Signal socket on a motor's plastic encoder cover, sealed to IP65 once its plug is screwed on.

Datum: the cover's pad, outward positive; x, y from the middle.
- Cover: window 12 x 18 mm, corners R2, centred at x = 1. A rim on the pad leaves 17.4 x 23.2 mm, corners R4.1.
- Plug: seats at 5, held by four M2 screws at 10 x 15.2 mm in brass inserts 3 mm across and 3 long. Its nose fills an 8 x 10.4 mm mouth centred at x = 0.6, but for one cut corner, 2 x 1.9 mm at +x and +y, and a groove in its +x side for a rib 0.8 mm deep and 3.6 mm wide, centred at y = -0.4 and ending at 2.5. Its shell locates on two lands, 5 x 2.5 mm and 0.5 high, at y = ±7.4.
- Nine 0.5 mm contact pins end at 3: five at x = -0.5 and four at x = 1.7, at 2 mm pitch from y = -4. Each has a 1.3 mm collar from -2 to -1.5 and a 0.9 mm tail to -5.5 for soldering.
- About 75 °C. 60,000 a year.

Nine pins must stay in line and let no water past, so the socket is moulded round them. The floor runs from -0.5 to -3 and buries each collar, which then takes the plugging force. PBT-GF30 keeps its shape at 75 °C and stands brief soldering at the tails.

A plate of 17.2 x 23 x 1 mm lies inside the cover's rim and is bonded to the pad. Below it a spigot of 11.8 x 17.8 mm drops into the window with 0.1 mm of play all round, which sets the position.

Above the plate two bars carry the inserts, with a 0.9 mm wall along the mouth between them. The insert holes are 3.8 mm deep, 0.8 mm more than the inserts, for displaced plastic. They are 2.7 mm across, because in holes of 3 mm, the same as the inserts, the knurls would have nothing to melt into and the plug's screws would pull them out. Solid bars would sink as they cool, so a pocket from below hollows each one between its inserts. A block in one corner of the mouth matches the plug's cut corner and stops it going in turned round.

The part in CadQuery (millimetres):

```python
"""Encoder socket."""

import cadquery as cq

INSERT_D = 3
INSERT_HOLE_D = INSERT_D - 0.3  # the knurls melt into the difference
INSERT_HOLE_DEEP = 3.8
INSERT_BOSS_D = 4.6
WINDOW, WINDOW_OFF = (12, 18), 1
ENCODER_PLATE, ENCODER_PLATE_R = (17.2, 23, 1), 4
ENCODER_INSERTS = (10, 15.2)
ENCODER_TOP, ENCODER_FLOOR, ENCODER_SPIGOT = 5, -0.5, 3
ENCODER_MOUTH, ENCODER_MOUTH_OFF, ENCODER_MOUTH_WALL = (8, 10.4), 0.6, 0.9
LATCH, LATCH_SEAM = (5, 2.5, 0.5), 0.3
SIGNAL_PIN_D, SIGNAL_PIN_L, SIGNAL_PIN_POINT, SIGNAL_PIN_TOP, SIGNAL_PITCH = 0.5, 8.5, 0.1, 3, 2
SIGNAL_TAIL_D, SIGNAL_CUP = 0.9, (0.6, 1.25)  # solder cup: bore, depth
SIGNAL_COLLAR = (1.3, 3.5, 4)  # moulded into the socket's floor: diameter, from, to
SIGNAL_PINS = [(-0.5, SIGNAL_PITCH * k) for k in range(-2, 3)] + [(1.7, SIGNAL_PITCH * k) for k in range(-2, 2)]
ON_BASE = (True, True, False)


def centred(size, radius):
    return cq.Sketch().rect(size[0], size[1]).vertices().fillet(radius)


def socket_pockets():
    """They core out the two bars between their inserts, from below."""
    y = ENCODER_INSERTS[1] / 2 - 0.5
    return (
        cq.Workplane("XY", origin=(0, y, -ENCODER_SPIGOT))
        .placeSketch(centred((4.4, 1.6), 0.3))
        .extrude(ENCODER_TOP - 1.2 + ENCODER_SPIGOT, taper=1)
        .mirror("XZ", union=True)
    )


def socket_body():
    """Two bars that hold the inserts, joined by the narrower walls of the mouth."""
    plate, half = ENCODER_PLATE[2], ENCODER_MOUTH[1] / 2
    x, y = ENCODER_INSERTS[0] / 2 + INSERT_BOSS_D / 2, ENCODER_INSERTS[1] / 2 + INSERT_BOSS_D / 2
    bar = (
        cq.Sketch()
        .rect(2 * x, y - half)
        .vertices(">Y")
        .fillet(2.2)
        .reset()
        .vertices("<Y")
        .fillet(0.4)
    )
    bars = (
        cq.Workplane("XY", origin=(0, (y + half) / 2, plate))
        .placeSketch(bar)
        .extrude(ENCODER_TOP - plate, taper=0.6)
        .mirror("XZ", union=True)
    )
    waist = (
        cq.Workplane("XY", origin=(ENCODER_MOUTH_OFF, 0, plate))
        .rect(ENCODER_MOUTH[0] + 2 * ENCODER_MOUTH_WALL, ENCODER_INSERTS[1])
        .extrude(ENCODER_TOP - plate, taper=0.6)
    )
    return bars.union(waist)


def make_encoder_socket():
    """z = 0 lies on the cover's pad."""
    half, right = ENCODER_MOUTH[1] / 2, ENCODER_MOUTH_OFF + ENCODER_MOUTH[0] / 2
    depth = ENCODER_TOP - ENCODER_FLOOR

    socket = cq.Workplane("XY").placeSketch(centred(ENCODER_PLATE, ENCODER_PLATE_R)).extrude(ENCODER_PLATE[2])
    spigot = (
        cq.Workplane("XY", origin=(WINDOW_OFF, 0, 0))
        .placeSketch(centred((WINDOW[0] - 0.2, WINDOW[1] - 0.2), 2))
        .extrude(-ENCODER_SPIGOT, taper=1)
    )
    mouth = (
        cq.Workplane("XY", origin=(ENCODER_MOUTH_OFF, 0, ENCODER_TOP))
        .rect(*ENCODER_MOUTH)
        .extrude(-depth, taper=0.6)
    )
    socket = socket.union(spigot).union(socket_body()).cut(mouth)

    # keys the plug
    key = (
        cq.Workplane("XY", origin=(right - 0.85, half - 0.8, ENCODER_FLOOR))
        .rect(2.3, 2.2)
        .extrude(depth, taper=0.6)
    )
    notch = cq.Workplane("XY", origin=(right - 0.7, half - 0.6, ENCODER_TOP - 1.5)).box(1.1, 1.1, 1.5, centered=ON_BASE)
    block = cq.Workplane("XY", origin=(right, -0.4, ENCODER_FLOOR)).box(1.6, 3.6, 3, centered=ON_BASE)
    socket = socket.union(key).cut(notch).union(block)

    # lands that locate the plug's shell, each in a seam
    latches = cq.Workplane("XY", origin=(0, 0, ENCODER_TOP - LATCH_SEAM)).pushPoints(
        [(0, s * (ENCODER_INSERTS[1] / 2 - 0.2)) for s in (-1, 1)]
    )
    seams = latches.rect(LATCH[0] + 2 * LATCH_SEAM, LATCH[1] + 2 * LATCH_SEAM).extrude(LATCH_SEAM)
    lands = latches.rect(LATCH[0], LATCH[1]).extrude(LATCH[2] + LATCH_SEAM)
    socket = socket.cut(seams).union(lands)

    insert_holes = (
        cq.Workplane("XY", origin=(0, 0, ENCODER_TOP))
        .rarray(*ENCODER_INSERTS, 2, 2)
        .circle(INSERT_HOLE_D / 2)
        .extrude(-INSERT_HOLE_DEEP)
    )
    socket = socket.cut(insert_holes).cut(socket_pockets())

    pin = make_signal_pin()
    for u, v in SIGNAL_PINS:
        socket = socket.cut(pin.translate((u, v, SIGNAL_PIN_TOP - SIGNAL_PIN_L)))
    return socket


def make_signal_pin():
    """Half section from the cup's floor round to the point, revolved."""
    tail, pin, (collar, z0, z1) = SIGNAL_TAIL_D / 2, SIGNAL_PIN_D / 2, SIGNAL_COLLAR
    bore, cup = SIGNAL_CUP
    return (
        cq.Workplane("XZ")
        .polyline([
            (0, cup),
            (bore / 2, cup),
            (bore / 2, 0),
            (tail, 0),
            (tail, z0),
            (collar / 2, z0),
            (collar / 2, z1),
            (tail, z1),
            (pin, z1 + 0.4),
            (pin, SIGNAL_PIN_L - SIGNAL_PIN_POINT),
            (pin - SIGNAL_PIN_POINT, SIGNAL_PIN_L),
            (0, SIGNAL_PIN_L),
        ])
        .close()
        .revolve(360, (0, 0, 0), (0, 1, 0))
    )


result = make_encoder_socket()
```
